Carriage of a floating spindle mount. Datum: pivot point on the axis, z toward the cutter, y up.

- Slides 8 mm back in a Ø66.6 chamber. Its front stop is a lip at z −17.3 with a Ø58 bore.
- Rail, 12 wide: face at y −27, M3 screws at z −7.5 and −32.5. Guide block's top: y −30.
- Gimbal ring Ø49 × 8 turns on two Ø4 pins along y; 120 N a pin along z.
- Disc Ø55.4, rear face at z −9, must stop at 5° of tilt.
- Six Ø12 pistons, 60° apart from x on a 51.4 circle, shoulders at z −18.6, Ø4 noses forward.
- Two Ø9 tubes at 210° and 330° on that circle, the first bringing the air, entering 1 to 9 mm from behind; springs inside end at z −20.
- Closing plate at z −35.3.
- Ø29.9 motor and Ø36.3 nut (z −13 to −9) tilt inside.
- Air 0.4 MPa; 300 a year.

One piece holds the pivot, the pistons and the rail face, so their positions don't depend on joints. It is turned from 7075 bar, then milled and reamed. Hard anodising gives the piston bores a wearing skin.

The tilt stop is the front face, at z −11.35: 9 × cos 5° + 27.4 × sin 5°. Two 10 mm wide ears rise past it to the pins. The lower ear is thinnest beside the rail, at 2 mm. There 120 N, acting 2.85 mm off the section's middle, gives 342 / 6.7 = 51 MPa in bending and 6 MPa in tension, which 7075 bears easily.

The Ø37 bore clears the motor, which sweeps about Ø36.2 at the rear face, and widens to Ø40 round the nut. The piston bores leave 1.2 mm of wall inside and 1.3 mm outside, and 0.9 mm at their widened mouths, enough for 0.4 MPa. A 1.5 mm deep channel in the rear face links all eight bores, so the air from one tube reaches every piston. Tapered lead-ins at the piston bores let the seals slide in uncut.

CAD program (build123d, mm):

```python
"""Pivot seat. Rides on the ball guide, carries the gimbal in its two ears and houses the centring pistons; its face is the tilt stop.

The solid's origin is the pivot point. Names that end in _Z are stations, measured from a plane 12 mm behind it: take off PIVOT_Z to get the brief's z."""

import math
from build123d import *

TILT, STROKE = 5, 8  # radial and axial float; at full tilt the spindle meets the fixed cover in front of the carriage after 6 of the 8 mm
SLIDE = 0.06
TIGHT = 0.02
LIP_T = 5.3
RAIL_W = 12
RAIL_PITCH = 25
RAIL_END = 4
BLOCK_H = 10
GUIDE_H = 13
RAIL_Y = -27
RAIL_Z = 8.5
GUIDE_ROOM = 0.3
BLOCK_Y = RAIL_Y - GUIDE_H
RAIL_SCREW_Z = [RAIL_Z - RAIL_END - k * RAIL_PITCH for k in range(2)]
PIVOT_Z = 12
GIMBAL_D = 49
GIMBAL_GAP = 0.5
GIMBAL_PIN_D = 4
DISC_Z = 3
DISC_D = 55.4
DISC_EDGE = 0.3
SEAT_Z, SEAT_D, SEAT_BORE, SEAT_NOSE_D, NUT_ROOM_D, NUT_ROOM_Z = -23.3, 66, 37, 57.4, 40, -4
SEAT_FACE_Z = PIVOT_Z - (PIVOT_Z - DISC_Z) * math.cos(math.radians(TILT)) - (DISC_D / 2 - DISC_EDGE) * math.sin(math.radians(TILT))  # the tilt stop
SEAT_FLAT_Y = BLOCK_Y + BLOCK_H + 0.4
EAR_W, EAR_END_Z, EAR_ROOT_BORE, EAR_ROOT_Z = 10, 16.5, 45, 7.3
CHANNEL_R, CHANNEL_W, CHANNEL_DEPTH = 22.2, 2.5, 1.5
PLATE_TAP_DEPTH = 13.8
PLATE_SCREW_R, PLATE_SCREW_ANGLES, PLATE_SCREW_PAIR = 28.5, (30, 90, 150), (4.3, -22.5)
PISTONS = 6
PISTON_PCD = 51.4
PISTON_BORE = 12
PISTON_Z = -6.6
PISTON_L = 14
PISTON_HOLE = 4.6
PISTON_MOUTH_D = 12.6
PISTON_MOUTH_L = CHANNEL_DEPTH + 0.1
LEAD_IN = 30
FEED_ANGLES = (210, 330)
FEED_D = 9
FEED_BORE = 7
FEED_ENTRY = 1
FEED_PLAY = 0.6
FEED_FLOOR_Z = -8


def section(*corners, origin=0):
    """Half section of a round piece: corners are (diameter, z) or (diameter, z, chamfer); the station origin becomes z = 0."""
    points = [Vector(corner[0] / 2, corner[1] - origin) for corner in corners]
    outline = []
    for i, (point, corner) in enumerate(zip(points, corners)):
        neighbours = (points[i - 1], points[(i + 1) % len(points)])
        outline += [point + (other - point).normalized() * corner[2] for other in neighbours] if len(corner) > 2 else [point]
    with BuildSketch(Plane.XZ) as sketch:
        Polygon(*outline, align=None)
    return sketch.sketch


def radial(angle, r, z):
    """A plane at that angle round the axis, whose normal points outward and whose x runs along the axis."""
    way = Vector(math.cos(math.radians(angle)), math.sin(math.radians(angle)), 0)
    return Plane(way * r + Vector(0, 0, z), x_dir=(0, 0, 1), z_dir=way)


def polar_points(r, angles):
    return [(r * math.cos(math.radians(a)), r * math.sin(math.radians(a))) for a in angles]


def circle_points(pcd, count, start=0):
    return polar_points(pcd / 2, [start + 360 * k / count for k in range(count)])


PISTON_POINTS = circle_points(PISTON_PCD, PISTONS)
FEED_POINTS = polar_points(PISTON_PCD / 2, FEED_ANGLES)
PLATE_SCREWS = [*polar_points(PLATE_SCREW_R, PLATE_SCREW_ANGLES), *((side * PLATE_SCREW_PAIR[0], PLATE_SCREW_PAIR[1]) for side in (-1, 1))]


def from_behind(points, z):
    """Places for holes that enter a rear face."""
    return [Location((x, y, z), (180, 0, 0)) for x, y in points]


def from_below(points, y):
    """Places for holes that enter from the mounting side; points are (x, z)."""
    return [Location((x, y, z), (90, 0, 0)) for x, z in points]


def blind_hole(d, depth, tap_drill=None):
    """Half section of a drilled hole that runs down from z = 0, with its 118 degree point; a tapped one is drilled three pitches deeper."""
    drill = tap_drill or d
    bottom = depth + 3 * (d - drill)
    step = [(d, -depth), (drill, -depth)] if tap_drill else []
    return section((0, 0), (d, 0), *step, (drill, -bottom), (0, -bottom - 0.3 * drill))


def drilling(d, depth, tap_drill=None):
    with BuildPart() as hole:
        revolve(blind_hole(d, depth, tap_drill), Axis.Z)
    return hole.part


def rail_seat(z, floor):
    """What seat and plate leave free for the block and the rail."""
    with BuildSketch(Plane.XY.offset(z)) as sketch:
        with Locations((0, SEAT_FLAT_Y)):
            Rectangle(SEAT_D, 10, align=(Align.CENTER, Align.MAX))
        with Locations((0, floor)):
            Rectangle(RAIL_W + SLIDE, 10, align=(Align.CENTER, Align.MAX))
    return sketch.sketch


back, face, ear_bore = SEAT_Z - PIVOT_Z, SEAT_FACE_Z - PIVOT_Z, GIMBAL_D + 2 * GIMBAL_GAP
with BuildPart() as seat:
    revolve(section((SEAT_BORE, SEAT_Z), (SEAT_D, SEAT_Z), (SEAT_D, -LIP_T, 0.3), (SEAT_NOSE_D, -LIP_T), (SEAT_NOSE_D, EAR_END_Z, 0.5), (ear_bore, EAR_END_Z, 0.5),
                    (ear_bore, EAR_ROOT_Z), (EAR_ROOT_BORE, EAR_ROOT_Z), (EAR_ROOT_BORE, SEAT_FACE_Z), (NUT_ROOM_D, SEAT_FACE_Z), (NUT_ROOM_D, NUT_ROOM_Z),
                    (SEAT_BORE, NUT_ROOM_Z), origin=PIVOT_Z), Axis.Z)
    with BuildSketch(Plane.XY.offset(face)):
        Circle(SEAT_D / 2)
        Rectangle(EAR_W, 2 * SEAT_D, mode=Mode.SUBTRACT)
    extrude(amount=EAR_END_Z - SEAT_FACE_Z, mode=Mode.SUBTRACT)
    extrude(rail_seat(back, RAIL_Y), RAIL_Z + GUIDE_ROOM - SEAT_Z, mode=Mode.SUBTRACT)
    with Locations(*from_behind(PISTON_POINTS, back)):
        CounterBoreHole(PISTON_HOLE / 2, PISTON_BORE / 2, PISTON_Z - SEAT_Z, SEAT_FACE_Z - SEAT_Z)
        Hole(PISTON_MOUTH_D / 2, PISTON_MOUTH_L)  # the seals pass the air channel untouched
    with Locations(*from_behind(PISTON_POINTS, back + PISTON_MOUTH_L)):
        CounterSinkHole(PISTON_HOLE / 2, PISTON_MOUTH_D / 2, PISTON_L - PISTON_MOUTH_L, 2 * LEAD_IN)
    with Locations(*from_behind(FEED_POINTS, back)):
        CounterBoreHole(FEED_BORE / 2, (FEED_D + FEED_PLAY) / 2, FEED_ENTRY + STROKE + 0.5, FEED_FLOOR_Z - SEAT_Z)
    with BuildSketch(Plane.XY.offset(back)):  # the air channel links all eight bores, and ends beside the rail
        Circle(CHANNEL_R + CHANNEL_W / 2)
        Circle(CHANNEL_R - CHANNEL_W / 2, mode=Mode.SUBTRACT)
        Rectangle(CHANNEL_R, SEAT_D, align=(Align.CENTER, Align.MAX), mode=Mode.SUBTRACT)
    extrude(amount=CHANNEL_DEPTH, mode=Mode.SUBTRACT)
    with Locations(*from_behind(PLATE_SCREWS, back)):
        add(drilling(3, PLATE_TAP_DEPTH, 2.5), mode=Mode.SUBTRACT)
    with Locations(*from_below([(0, z - PIVOT_Z) for z in RAIL_SCREW_Z], RAIL_Y)):
        Hole(1.5, 10)
    with Locations(radial(90, 0, 0)):
        Hole((GIMBAL_PIN_D - TIGHT) / 2)

result = seat.part
```
